- Anchors the knuckle pivot of a powered hand orthosis in a printed nylon wall 5.5 mm thick.
- Datum: the wall's outer face.
- Mate: an M4 × 0.7 screw whose 6 mm shoulder lands on this part at the datum. The screw reaches 5.2 mm inward. A 16 mm washer runs on the same face.
- Inner side: 3 mm of foam, then the palm. Nothing may stand proud of the wall.
- Load: the pinch tilts the pivot with up to 2.3 N m, rocking over the washer's rim.
- It must not turn when the screw is tightened or undone.
- Sweat.
- 100 a year.

A thread cut in nylon would creep under a tight screw, and the screw's shoulder needs something hard to land on. So the wall gets a metal nut, turned from 303 bar against sweat.

Tilting pulls the screw outward: 2.3 N m over 8 mm is about 290 N. Adhesive alone should not carry that. A flange on the palm side, 13 mm across and 1 mm thick, draws into the wall instead. It spreads the pull over some 70 mm², or 4 MPa on the nylon.

Two flats, 11 mm apart, sit in a matching seat and stop the nut from turning. The body is 8 mm across, wide enough for the 6 mm shoulder. It is 5.5 mm long, so it lies flush on both faces and the screw's end stays inside. The outer edge has a 0.3 mm chamfer to enter its hole.

The model, in OpenSCAD:

```openscad
// Knuckle nut.

$fn = 96;

SIDE_T = 5.5;

// a screw and its nut
PIVOT_THREAD = 4;
PIVOT_FLANGE = 13;
PIVOT_FLANGE_T = 1;
PIVOT_FLATS = 11;

NUT_D = 8;
LEAD_IN = 0.3;
diameter = NUT_D;
length = SIDE_T;
eps = 0.01;

module body() {
    rotate_extrude()
        polygon([
            [0, -length],
            [diameter / 2, -length],
            [diameter / 2, -LEAD_IN],
            [diameter / 2 - LEAD_IN, 0],
            [0, 0]
        ]);
}

module flange() {
    translate([0, 0, -length])
        linear_extrude(PIVOT_FLANGE_T)
            intersection() {
                circle(d = PIVOT_FLANGE);
                square([2 * PIVOT_FLANGE, PIVOT_FLATS], center = true);
            }
}

module nut() {
    difference() {
        union() {
            body();
            flange();
        }
        translate([0, 0, -length - eps])
            cylinder(d = PIVOT_THREAD, h = length + 2 * eps);
    }
}

nut();
```
